On the side of a welding robot's elbow, a conduit brings in cables that are joined to the motor leads. This box houses the joints.

Datum: the elbow axis, x forward and z up; depth counts outward from the seat, in mm.
- Seat on the elbow: flat, corners (54, 93), (230, 93), (246, 166), (238, 218), (62, 218). Its window spans x 124 to 182, z 112 to 198.
- Threads in the seat: M5 at (98, 186), (212, 182), (84, 102), (209, 108).
- Conduit: arrives square to the seat at (158, 140). Its snap-in bush needs a 38 hole in a wall 11 thick, and reaches 14.3 in from the outer face.
- Cables up to 7.5 thick turn behind the bush.
- Two M8 ports near the upper edge, for an air fitting and a plugged spare.
- Spatter, dust, occasional knocks.
- Yearly need: 1,500.

Behind the bush the cables need room to turn. I make the box 42 mm deep, so that 28 mm stay free between the bush and the seat, and the window adds more.

The shape is a shell with bosses at different depths. Folded sheet would need welded-in blocks for the conduit and the ports, and a die is too dear for 1,500 a year. The box is sand cast in A356 over a core, then faced, drilled and painted. The flanks slope inward, so the pattern draws and knocks glance off. Sand casting wants walls of about 4 mm. A room that only followed the outside would leave 3.0 mm of the upper flank and 2.7 of the rear one, 10 mm from the seat, and beside the outer face 2.7 mm of the lower wall and 3.2 of the front one. So the room turns inward 7 mm from the seat, 3 mm before the outside does, and has a floor of its own outline: the walls are at least 4.5 mm thick all over.

Around the conduit the wall thickens inward to the 11 mm that the bush grips. As cast it can be a millimetre out, too much for a snap fit, so it is cast with 2 mm of stock on both faces and milled to 11 mm, 50 wide round the hole. The four screw bosses run out into the upper and lower walls. Two pockets beside them are filled solid, as the core would narrow to nothing between the boss at (209, 108) and the front wall, and to about 3 mm between the boss at (98, 186) and the port beside it. The screws' heads lie in wells 12 to 28 mm deep, as the flanks slope, and clamp only 14 mm, so short screws do. The wells are bored 10 wide, which leaves 3.3 mm of wall to the inside. At 13 wide only 1.8 mm would stay, and a core that shifts could open them to dust. Two long bosses at the top carry the M8 ports, each with 18 mm of thread.

CAD program (FreeCAD, mm):

```python
"""Elbow box. x and z count from the elbow axis; the seat lies at y = -80, and depth runs from it toward -y."""

import math
import FreeCAD as App
import Part
from FreeCAD import Vector

Y = Vector(0, 1, 0)
OUTWARD = Vector(0, -1, 0)
CLEARANCE = {2.5: 2.9, 2.9: 3.3, 3: 3.4, 4: 4.5, 4.2: 4.8, 5: 5.5, 6: 6.6, 8: 9, 10: 11}
COUNTERBORE = {3: 6.5, 4: 8, 5: 10, 6: 11, 8: 14.5, 10: 18}


def corners(u0, u1, v0, v1):
    return [(u0, v0), (u1, v0), (u1, v1), (u0, v1)]


def outline(y, points, radius=0, inset=0):
    """A polygon, given anticlockwise, drawn in by inset and with round corners."""
    points, drawn = [Vector(u, y, v) for u, v in points], []
    for before, here, after in zip(points[-1:] + points[:-1], points, points[1:] + points[:1]):
        a = OUTWARD.cross(here - before).normalize()
        b = OUTWARD.cross(after - here).normalize()
        centre = here + (a + b) * ((inset + radius) / (1 + a.dot(b)))
        middle = (a + b).normalize()
        drawn.append((centre - a * radius, centre - middle * radius, centre - b * radius))
    edges = []
    for (start, middle, end), following in zip(drawn, drawn[1:] + drawn[:1]):
        if radius:
            edges.append(Part.Arc(start, middle, end).toShape())
        edges.append(Part.LineSegment(end, following[0]).toShape())
    return Part.Wire(edges)


def loft(sections):
    return Part.makeLoft(sections, True, True)


def holes(points, way, d, depth):
    """Cutters for like holes: their mouths, the way that these look, and sizes."""
    return [Part.makeCylinder(d / 2, depth, p, way * -1) for p in points]


COVER_WALL = 4
BUSH_D = 38
BUSH_WALL = 11
BUSH_STOCK = 2  # cast on both faces of the bush's wall, and milled off
ELBOW_BOX = [(54, 93), (230, 93), (246, 166), (238, 218), (62, 218)]
ELBOW_BOX_FACE = [(112, 100), (220, 100), (232, 160), (226, 170), (92, 170)]
ELBOW_BOX_FLOOR = [(113, 104), (217, 104), (228, 159), (224, 168), (96, 168)]  # of the room inside
ELBOW_BOX_SEAT, ELBOW_BOX_OUT = -80, -122
ELBOW_BOX_MOUTH = Vector(158, ELBOW_BOX_OUT, 140)
SCREW_SIZE, SCREW_GRIP = 5, 14
ELBOW_BOX_SCREWS = [(98, 186), (212, 182), (84, 102), (209, 108)]
PORT_D, PORT_DEPTH = 8, 18
BOX_PORTS = [Vector(x, ELBOW_BOX_SEAT - 28, z) for x, z in ((118, 203), (228, 199))]  # an air fitting, and a plugged spare

ELBOW_BOX_CUTS = (
    holes(BOX_PORTS, OUTWARD, PORT_D, PORT_DEPTH)
    + holes([Vector(x, ELBOW_BOX_SEAT, z) for x, z in ELBOW_BOX_SCREWS], Y, CLEARANCE[SCREW_SIZE], SCREW_GRIP)
    + holes([Vector(x, ELBOW_BOX_OUT, z) for x, z in ELBOW_BOX_SCREWS], OUTWARD, COUNTERBORE[SCREW_SIZE],
            ELBOW_BOX_SEAT - ELBOW_BOX_OUT - SCREW_GRIP)
    + holes([ELBOW_BOX_MOUTH - Y * BUSH_STOCK], OUTWARD, BUSH_D + 10 + 2, BUSH_STOCK)  # the bush's wall is milled outside
    + holes([ELBOW_BOX_MOUTH + Y * (BUSH_WALL + BUSH_STOCK)], Y, BUSH_D + 12, BUSH_STOCK)  # and inside
    + holes([ELBOW_BOX_MOUTH], OUTWARD, BUSH_D, BUSH_WALL + 1)
)


def elbow_box_sections(inset):
    return [outline(ELBOW_BOX_SEAT, ELBOW_BOX, 10 - inset, inset),
            outline(ELBOW_BOX_SEAT - 10, ELBOW_BOX, 10 - inset, 0.4 + inset * 1.2),
            outline(ELBOW_BOX_OUT + inset, ELBOW_BOX_FACE, 4, inset * 0.4)]


def elbow_box_blank():
    bosses = []
    for x, z in ELBOW_BOX_SCREWS:
        away = z - ELBOW_BOX_MOUTH.z
        boss = corners(x - 8, x + 8, *sorted((z - math.copysign(8, away), z + math.copysign(40, away))))  # runs out to the wall
        bosses.append(loft([outline(ELBOW_BOX_SEAT, boss, 6), outline(ELBOW_BOX_OUT, boss, 6, -1)]))
    for y, fill in ((ELBOW_BOX_SEAT, corners(209, 250, 70, 114)), (ELBOW_BOX_SEAT - 8, corners(98, 113, 198, 230))):  # where the core would be too thin
        bosses.append(loft([outline(y, fill), outline(ELBOW_BOX_OUT, fill, 0, -1)]))
    bosses = bosses[0].multiFuse(bosses[1:]).common(loft(elbow_box_sections(1)))

    wall = COVER_WALL + 0.5  # the least, square to the surface: the room turns inward before the outside does
    room = loft([outline(ELBOW_BOX_SEAT, ELBOW_BOX, 10 - wall, wall),
                 outline(ELBOW_BOX_SEAT - 7, ELBOW_BOX, 10 - wall, wall + 0.5),
                 outline(ELBOW_BOX_OUT + wall, ELBOW_BOX_FLOOR, 4)])
    box = loft(elbow_box_sections(0)).cut(room).fuse(bosses)

    bush = [
        Part.makeCone((BUSH_D + 8) / 2, (BUSH_D + 10) / 2, BUSH_STOCK + 2, ELBOW_BOX_MOUTH - Y * BUSH_STOCK, Y),
        Part.makeCone((BUSH_D + 10) / 2, (BUSH_D + 8) / 2, BUSH_WALL + BUSH_STOCK - 2, ELBOW_BOX_MOUTH + Y * 2, Y),
    ]
    ports = [Part.makeCone(16 / 2, 17 / 2, PORT_DEPTH, p, Y) for p in BOX_PORTS]
    return box.multiFuse(bush + ports).removeSplitter()


result = elbow_box_blank().cut(ELBOW_BOX_CUTS).removeSplitter()
Part.show(result)
```
